- Second bar of a gripper's parallel linkage: it keeps a finger square while a driven crank beside it moves the finger.
- Datum: the pin in the palm. The finger's pin is 55 mm away. Both pins are 6 mm, hardened, and run in lined bushes 8 mm outside and 8 mm long.
- Slots: 8.6 mm wide in the palm, 8.4 mm in the finger.
- The crank swings parallel to it. Their centre lines come within 15.6 mm, and the crank takes up to 7.5 mm of that.
- Load: 2.6 kN along the link at peak grip with the jaws wide open, 1.1 kN with them shut. Swings through 80°.
- Rain, dirt and washing down, -20 to +60 °C.
- 80 a year.

A flat bar with two eyes is quickest cut by laser from plate. Stainless 304 needs no coating, which would soon wear off in the slots. Rolled plate can be several tenths of a millimetre off its thickness, as much as the finger's slot has to spare, so a thicker one is first milled to 8 mm.

At 8 mm thick it fills the finger's slot with 0.2 mm a side, so it also steadies the finger sideways, and it supports the bushes over their full length.

The eyes have a radius of 6.5 mm. That leaves 2.5 mm of wall round each bush and stays inside the 8.1 mm that the crank leaves free. At peak grip the eye's section carries 2,600 / (2 x 2.5 x 8) = 65 MPa. Between the eyes the bar narrows to 7 mm, at 2,600 / 56 = 46 MPa, with 6 mm blends. 304 yields at about 205 MPa.

A laser cut is too rough for a pressed bush, so both seats are finished to 8.01 mm in a jig, which also fixes their 55 mm spacing.

CAD program (FreeCAD, mm):

```python
"""Jaw link."""

import math
import FreeCAD as App
import Part
from FreeCAD import Vector

WRAPPED_SEAT = 0.01


def polar(radius, degrees, centre=(0, 0)):
    return Vector(centre[0] + radius * math.cos(math.radians(degrees)),
                  centre[1] + radius * math.sin(math.radians(degrees)), 0)


def run_angles(wheels):
    """The direction of each straight run of a band that goes anticlockwise round (x, y, radius)."""
    return [math.degrees(math.atan2(b[1] - a[1], b[0] - a[0]) + math.asin((a[2] - b[2]) / math.dist(a[:2], b[:2])))
            for a, b in zip(wheels, wheels[1:] + wheels[:1])]


def band(*wheels):
    """The outline of such a band; a negative radius is a hollow."""
    runs, corners = run_angles(wheels), []
    for (x, y, r), come, go in zip(wheels, runs[-1:] + runs[:-1], runs):
        turn = (go - come) % 360 if r > 0 else -((come - go) % 360)
        corners.append([polar(r, come - 90 + turn * k / 2, (x, y)) for k in range(3)])
    edges = []
    for corner, following in zip(corners, corners[1:] + corners[:1]):
        edges.append(Part.Arc(*corner).toShape())
        edges.append(Part.LineSegment(corner[-1], following[0]).toShape())
    return Part.Face(Part.Wire(edges))


def along_z(face, z0, z1):
    return face.translated(Vector(0, 0, z0)).extrude(Vector(0, 0, z1 - z0))


CRANK_T = 8
CRANK_L = 55
JAW_BUSH = (6, 8, 8)


def bush_seats(*places):
    radius = (JAW_BUSH[1] + WRAPPED_SEAT) / 2
    return [Part.makeCylinder(radius, CRANK_T, Vector(x, y, -CRANK_T / 2)) for x, y in places]


eye, half, blend = 6.5, 3.5, 6
waist = lambda side: [(x, side * (half + blend), -blend) for x in (8.5, CRANK_L - 8.5)[::-side]]
link = along_z(band((0, 0, eye), *waist(-1), (CRANK_L, 0, eye), *waist(1)), -CRANK_T / 2, CRANK_T / 2)
link = link.cut(bush_seats((0, 0), (CRANK_L, 0)))

result = link
Part.show(result)
```
